A drone's front arm is a channel, open below. One part must close it and stand the craft on the ground. Datum: the arm's hinge axis; x along the arm, z up from its underside, mm.
- Channel: 7.2 wide inside, centred on y = 2.2. It widens to a round pod of inside radius 8.6 at the motor axis (79.4, 7.2). The underside rises to z = 3 between x = 20 and 16.
- Bosses in the arm: (25, 2.2) and (64, 2.2), ending at z = 2.5; (81.2, 1.7) and (81.2, 12.7), ending at z = 3.5. Each takes a 1.4 x 4 thread-forming screw, its head 2.7 across and 1.2 high.
- Pod socket: x = 85.5 to 89.9, 7.8 wide, up to z = 5.6, where the motor's floor begins.
- Motor's screw heads, under that floor: 3.2 across, down to z = 4.3, at (76.9, 2.9), (76.9, 11.5) and (84.4, 7.2).
- Ground: z = -33.5. Load there: 15 N toward the hinge.
- To be housed: a strip antenna, 20 x 5 x 0.8, upright and clear of the motor; a light board, 22 x 4.6 x 0.8, facing +y at x = 33 to 55.

60,000 a year.

I make cover and leg one ABS moulding, so the landing load has no joint to cross at the leg's root. The plate is 1.2 mm thick and lies flush in the channel with 0.2 mm of play.

The leg tapers from 6.2 x 9.6 mm at the arm to about 3 x 7 mm near the ground. At 15 N the root carries 500 N mm, and the stress stays near 10 MPa down the hollow part. That hollow runs 20 mm down and houses the antenna.

Screws alone would take the leg's moment badly. Its top goes on upward as a spigot in the pod's socket, and a U of ribs runs from there past both screw cups to two heels, which bear under the motor's floor. The heels push up on the floor, the spigot presses sideways in its socket, and the two screws near the motor hold the pull.

A rib and a small step on the plate hold the light board upright. Four cups sink the screw heads. All of it draws vertically from a two-plate mould.

The part in CadQuery (millimetres):

```python
"""Front leg cover right."""

import math
import cadquery as cq

WALL = 1.1
CLEAR = 1.65
HEAD_ROOM = 3.2
ARM_HALF = 4.7
POD_R = 9.7
SEAT_Z = 6.8
SEAT_T = 1.2
EYE_R = 6.7
FRONT = dict(hinge=(24.5, -33, 33.5), length=79.4, beam=2.2, motor=7.2, eye=3, step=16, screws=(25, 64))  # the arm's sizes; the last figure of hinge is its height above the ground
WINDOW_X = (32.5, 55.5)
COVER_T = 1.2
COVER_SEAT = 1.3
LEG_SCREW, LEG_CUP_Z = (5.8, 72), 3.5  # radius and angle from the motor; the height of their cups, which keeps their tips off the motor's base
LUG_WALL, YOKE_T, YOKE_HEEL = 0.9, 1, (-5.6, -4.3)  # the leg's top plugs into the pod's lug, and a yoke carries it on to two heels under the motor's seat
LEG_TOP, LEG_TIP = (5.2, 11.4, 4.8), (5.8, 8.7, 3.5)  # from and to along the arm, from the motor; half width
LIGHT_SIZE = (22, 4.6, 0.8)
LIGHT_Y = 2.3
LIGHT_Z = 1.4
ANTENNA_Z = -20

length, motor = FRONT["length"], FRONT["motor"]


def belt(wheels, grow=0.0, z=0.0):
    """The outline round circles (x, y, r), anticlockwise; a negative r is a hollow. It is offset outward by grow."""
    ways = [
        math.atan2(b[1] - a[1], b[0] - a[0]) - math.acos((a[2] - b[2]) / math.dist(a[:2], b[:2]))
        for a, b in zip(wheels, wheels[1:] + wheels[:1])
    ]
    bends = []
    for k, (x, y, r) in enumerate(wheels):
        start, end = ways[k - 1], ways[k]
        turn = (end - start) % math.tau if r >= 0 else -((start - end) % math.tau)
        angles = [start + turn * t for t in (0, 0.5, 1)]
        bends.append([cq.Vector(x + (r + grow) * math.cos(t), y + (r + grow) * math.sin(t), z) for t in angles])
    edges = []
    for bend, onward in zip(bends, bends[1:] + bends[:1]):
        edges.append(cq.Edge.makeThreePointArc(*bend))
        edges.append(cq.Edge.makeLine(bend[-1], onward[0]))
    return cq.Wire.assembleEdges(edges)


def loft(*wires):
    return cq.Workplane(obj=cq.Solid.makeLoft(list(wires), True))


def box(x0, x1, y0, y1, z0, z1):
    return cq.Workplane(origin=(x0, y0, z0)).box(x1 - x0, y1 - y0, z1 - z0, centered=False)


def peg(x, y, root, tip, d):
    """A round boss or core pin, d across."""
    return cq.Workplane(origin=(x, y, root)).circle(d / 2).extrude(tip - root)


def polar(r, degrees, x=0.0, y=0.0):
    return x + r * math.cos(math.radians(degrees)), y + r * math.sin(math.radians(degrees))


def arm_outline():
    """Eye, beam and pod in plan: the pod's rim is flush with the beam's inner flank."""
    inner, outer = FRONT["beam"] - ARM_HALF, FRONT["beam"] + ARM_HALF
    return [(0, 0, EYE_R), (12.8, inner - 14, -14), (length, motor, POD_R), (length - 12.6, outer + 3, -3)]


def arm_underside(lift=0.0):
    """All under the arm's stepped lower edge, so much higher."""
    step, eye = FRONT["step"] + lift * 0.4, FRONT["eye"]
    points = [(-30, eye + lift), (step, eye + lift), (step + eye * 1.3, lift), (120, lift), (120, -50), (-30, -50)]
    return cq.Workplane("XZ").polyline(points).close().extrude(40, both=True)


def cover_screws():
    """Two along the beam, and two more at the root of the leg. Each with the height at which its cup meets the arm's boss."""
    leg = [(*polar(LEG_SCREW[0], s * LEG_SCREW[1], length, motor), LEG_CUP_Z) for s in (1, -1)]
    return [(x, FRONT["beam"], COVER_SEAT + COVER_T) for x in FRONT["screws"]] + leg


def leg_outline(section, grow=0.0):
    x0, x1, half = section
    r = max(1.1 + grow, 0.3)
    x0, x1, half = length + x0 - grow + r, length + x1 + grow - r, half + grow - r
    return [(x0, motor - half, r), (x1, motor - half, r), (x1, motor + half, r), (x0, motor + half, r)]


def leg_yoke():
    """A U of ribs from the leg's top past both screw cups and under the motor's screws; its bow is the spigot in the pod's lug, and its ends are the heels."""
    top = SEAT_Z - SEAT_T
    (heel, toe), (root, back, half) = YOKE_HEEL, LEG_TOP
    outline = leg_outline((heel - LUG_WALL, back, half), -LUG_WALL - 0.07)
    side = [(heel - 1, 0), (back, 0), (back, top - 0.9), (back - 2, top - 0.1), (-0.5, top - 0.1), (-0.8, top - 1.5), (toe + 0.1, top - 1.5), (toe, top), (heel - 1, top)]
    profile = cq.Workplane("XZ", origin=(length, 0, 0)).polyline(side).close().extrude(20, both=True)

    room_x, room_y = root - heel + 4, 2 * (half - LUG_WALL - YOKE_T - 0.15)
    room_h = top + 1 - COVER_T
    spread = 2 * 0.009 * room_h
    room = (
        cq.Workplane(origin=(length + (heel + root) / 2, motor, COVER_T))
        .rect(room_x, room_y)
        .workplane(offset=room_h)
        .rect(room_x + spread, room_y + spread)
        .loft(ruled=True)
    )
    return loft(belt(outline), belt(outline, -0.018 * top, top)).intersect(profile).cut(room)


def leg_hollow():
    return loft(
        belt(leg_outline((5.05, 10.45, 3.95), -WALL), 0, SEAT_Z),
        belt(leg_outline((5.6, 9.7, 3.7), -WALL), 0, ANTENNA_Z),
    )


cover = (
    cq.Workplane(obj=belt(arm_outline(), -WALL - 0.2, -1))
    .toPending()
    .extrude(9)
    .intersect(arm_underside(COVER_T))
    .cut(arm_underside())
    .cut(box(-20, EYE_R + 0.8, -20, 20, -5, 20))
)

# the leg, hollow for its antenna
drop = FRONT["hinge"][2]
leg = loft(
    belt(leg_outline(LEG_TOP)),
    belt(leg_outline(LEG_TIP), 0, 1 - drop),
    belt(leg_outline(LEG_TIP), -0.5, -drop),
)
cover = cover.union(leg).union(leg_yoke()).cut(leg_hollow())

# rib for the light board
x0, x1 = WINDOW_X[0] + 4, WINDOW_X[1] - 4
cover = cover.union(box(x0, x1, LIGHT_Y - 1, LIGHT_Y, 0.5, 4).edges("|Z").fillet(0.2))
cover = cover.union(box(x0, x1, LIGHT_Y - 0.5, LIGHT_Y + LIGHT_SIZE[2], 0.5, LIGHT_Z))

for x, y, z in cover_screws():
    cover = (
        cover.union(peg(x, y, 0.5, z, HEAD_ROOM + 1.9))
        .cut(peg(x, y, -1, z - COVER_T, HEAD_ROOM))
        .cut(peg(x, y, 0, 5, CLEAR))
    )

result = cover
```
